Job: carry light from a display board's LEDs to the front of an instrument panel, as four separate lamps and a ten-step bar.

Datum: the midpoint between two screw bosses inside the panel, at the plane of their ends. x is to the right, heights are up.
- Bosses: 5 mm across, at x ±18, for 2.2 mm screws that also hold the board.
- Board: 44 x 24 mm, centred, its front 3 mm behind the datum plane. Keep 1.2 mm clear before it for the LEDs.
- Panel: outer face 8.7 mm ahead of the datum plane, wall 2 mm.
- Lamp windows: 3.4 x 1.6 mm, at x -5.3, heights ±2.1 and ±6.3.
- Bar slot: 2.4 x 20.2 mm, at x 3.5, height -1; steps at 2 mm pitch, to be told apart.
- V-0 material; air up to 50 °C.
- Quantity: 20,000 a year.

Fourteen loose light pipes would be slow to fit, so they grow from one plate, moulded in clear V-0 polycarbonate in a polished tool.

The plate is 44 x 24 x 1.5 mm and lies on the boss ends. Two 5 mm spacers on its back hold the board 1.5 mm away, which leaves room for the LEDs. The display screws pass through 2.4 mm holes in the spacers and clamp board and guide together, so the guide needs no fixing of its own.

The lamp pipes are 3.1 x 1.3 mm at the root, taper to pass the window 0.22 mm clear all round, and end 0.5 mm behind the crown of the face. Each bar step has its own pipe, 2.1 x 1.2 mm, with 0.8 mm of air to the next. These reach 0.3 mm into the slot. All taper by 0.6 degree to leave the tool. The common plate can pass some stray light between steps, which a sample must show.

The part in CadQuery (millimetres):

```python
"""Light guide. The brief's datum lies at x 0, y 0, z 107; y runs to the rear."""

import cadquery as cq

CROWN = 8.7
WALL = 2
DRAFT = 0.6
LAMP_X, LAMP_Z, LAMP_PITCH, LAMP = -5.3, 107, 4.2, (3.4, 1.6)
LAMPS = [(LAMP_X, LAMP_Z + (1.5 - k) * LAMP_PITCH) for k in range(4)]
BAR_AT = (3.5, 106)
STEP_PITCH = 2
STEP = (2.1, 1.2)
STEPS = [(BAR_AT[0], BAR_AT[1] + (k - 4.5) * STEP_PITCH) for k in range(10)]
BOSSES = [(-18, LAMP_Z), (18, LAMP_Z)]
BOSS_D = 5
DISPLAY, DISPLAY_Y, GUIDE_T, DISPLAY_HOLE = (44, 24), 3, 1.5, 2.4

plate = (
    cq.Workplane("ZX", origin=(0, 0, LAMP_Z))
    .rect(DISPLAY[1], DISPLAY[0])
    .extrude(GUIDE_T, taper=DRAFT)
)
lamps = (
    cq.Workplane("XZ")
    .pushPoints(LAMPS)
    .rect(LAMP[0] - 0.3, LAMP[1] - 0.3)
    .extrude(CROWN - 0.5, taper=DRAFT)
)
steps = (
    cq.Workplane("XZ")
    .pushPoints(STEPS)
    .rect(*STEP)
    .extrude(CROWN - WALL + 0.3, taper=DRAFT)
)
bosses = (
    cq.Workplane("XZ", origin=(0, DISPLAY_Y, 0))
    .pushPoints(BOSSES)
    .circle(BOSS_D / 2)
    .extrude(DISPLAY_Y - GUIDE_T)
)
holes = (
    cq.Workplane("XZ", origin=(0, DISPLAY_Y, 0))
    .pushPoints(BOSSES)
    .circle(DISPLAY_HOLE / 2)
    .extrude(DISPLAY_Y)
)

result = plate.union(lamps).union(steps).union(bosses).cut(holes)
```
